- Lower front of a bench instrument, below its lifting door. It hides the chassis and carries the screen housing.
- Datum: chassis front face, middle, bench; sizes in mm.
- Chassis: 2 mm sheet with slots for 4.2 screws from inside, 230 either side, 97 and 265 up. Between 110 and 250 up it is open to the electronics.
- Door: seam at 285 up. Its front face is 28 ahead there and leans back 11.5 degrees; the cover continues it.
- Side covers: their front edges stand 324 from the middle, from 7 ahead at 64 up to 30 behind at 285.
- Screen housing: 272 wide inside, with walls 5 thick and lower corners of radius 12 inside, from 143 up to the seam. It is fitted from behind, with four ears 153 either side, 35 and 125 down the slope from the seam. The ears' front faces lie 14 behind the cover's outer face.
- Drips from the open door must not reach the electronics.
- Daily 70% ethanol.
- 300 a year; no hardened tools.

The cover is a large curved shell, and 300 a year don't pay for a hardened mould. Cast polyurethane gives the shape and its bosses in one piece from a cheap mould. Paint gives it a surface for wiping.

The skin is about 5 mm thick. It follows the door's lean in front and sweeps back to the side covers, and its lower edge drops from 128 to 63 mm on the way.

Four bosses of 12 mm reach back to the chassis face, with 3.4 mm holes 14 mm deep for thread-forming screws. Four shorter ones meet the housing's ears; their holes stop 3 mm behind the outer face. So no screw shows in front.

The opening for the screen is a notch 272 mm wide, open at the top, where the door carries the housing's outline on.

At the seam more than 20 mm would lie open between skin and chassis, above the electronics. A ledge 5.5 mm thick bridges it on both sides of the screen and ends 1 mm short of the chassis. Left open, that 1 mm slit would miss the need: drips could run through it and down the chassis face to the opening, 29 mm below the ledge. So a self-adhesive strip of closed-cell EPDM foam, 2 mm thick and 5 mm wide, is stuck along the ledge's whole back edge, flush with its underside. There the chassis is flat for 2 mm and squeezes the strip to 1 mm; above, its top edge bends away.

Beside the housing the chassis is cut away to 144 mm from the middle, and the ledge begins at 141.5 mm, so the strip's first 2.5 mm press on nothing. The spill seal on the chassis begins 18 mm behind the face. Its designer is asked to run it 21 mm further forward along each side of the housing, over the 3 mm gap there and 2 mm onto the ledge. The ledge's top lies 0.5 mm lower than the chassis's, so the seal's underside must fill the hollow at the chassis's rounded edge and reach down to the ledge. Left flat, it would let drips run under it into the gap.

The model, in CadQuery:

```python
"""Front cover. The origin is on the bench, in the middle, 208 behind the chassis front face; -y points forward."""

from math import cos, radians, sin, sqrt, tan
import cadquery as cq

HALF = 324
FLAT_HALF = 304
SEAM = 285
GAP = 1
FRONT_Y, FRONT_LEAN, SIDE_Y, SIDE_LEAN = -236, 11.5, -178, 9.5
BEVEL = [(0, FLAT_HALF, 128, 48), (0.45, 316, 82, 52), (1, HALF, 63, 54)]  # share of the way back, half width, chin, corner
RECESS, RECESS_HALF, RECESS_R = [(-320, 143), (-256, 143), (-131, 268), (-166, 318), (-320, 362)], 136, 12
FRONT = cq.Plane((0, FRONT_Y, SEAM), (1, 0, 0), (0, -cos(radians(FRONT_LEAN)), sin(radians(FRONT_LEAN))))
PAN_FRONT = -208
X = cq.Vector(1, 0, 0)


def front_y(z, share=0):
    """The front (share 0), the edge of the side covers (1), or between them."""
    return (1 - share) * (FRONT_Y + (z - SEAM) * tan(radians(FRONT_LEAN))) + share * (SIDE_Y + (z - SEAM) * tan(radians(SIDE_LEAN)))


def nose(wall=0, backs=(0, 0, 0)):
    """The lower front, lofted from its flat face back to the side covers."""
    sections = []
    for (share, half, chin, r), back in zip(BEVEL, backs):
        foot, top = (cq.Vector(0, front_y(z, share) + back, z) for z in (chin + wall, SEAM))
        h, r = half - wall, r - wall
        m = r * (1 - sqrt(0.5))
        sections.append(
            cq.Workplane(cq.Plane(foot, X, X.cross(top - foot)))
            .moveTo(-h, r)
            .threePointArc((-h + m, m), (-h + r, 0))
            .lineTo(h - r, 0)
            .threePointArc((h - m, m), (h, r))
            .lineTo(h, 300)
            .lineTo(-h, 300)
            .close()
            .val()
        )
    return cq.Workplane(obj=cq.Solid.makeLoft(sections))


recess_room = (
    cq.Workplane("YZ")
    .polyline(RECESS)
    .close()
    .extrude(RECESS_HALF, both=True)
    .edges("|X and (not <Y)")
    .fillet(14)
    .faces("<X or >X")
    .edges("not <Y")
    .fillet(RECESS_R)
)

front_holes = cq.Workplane("XZ", origin=(0, PAN_FRONT, 181)).rarray(2 * 230, 2 * 84, 2, 2)
bosses = (
    front_holes.circle(12 / 2)
    .extrude(280 + PAN_FRONT)
    .intersect(nose(2, (2, 1, 30)))
    .cut(front_holes.circle(3.4 / 2).extrude(14, combine=False))
)

# ledge along the seam; a foam strip on its back edge fills the 1 mm to the chassis
ledge = (
    cq.Workplane("XY")
    .box(FLAT_HALF - 2 - (RECESS_HALF + 5.5), PAN_FRONT - 1 - (FRONT_Y + 2), 6 - GAP / 2, centered=False)
    .translate((RECESS_HALF + 5.5, FRONT_Y + 2, SEAM - 6))
)

recess_holes = cq.Workplane(FRONT).workplane(offset=-14).center(0, -80).rarray(2 * 153, 2 * 45, 2, 2)
above_seam = cq.Workplane("XY", origin=(0, 0, SEAM - GAP / 2)).rect(1000, 1000).extrude(200)

result = (
    nose()
    .cut(nose(5, (5, 3, 1)))
    .cut(above_seam)
    .union(ledge)
    .union(ledge.mirror("YZ"))
    .union(bosses)
    .union(recess_holes.circle(11 / 2).extrude(11, combine=False))
    .cut(recess_holes.circle(3.4 / 2).extrude(11, combine=False))
    .cut(recess_room)
)
```
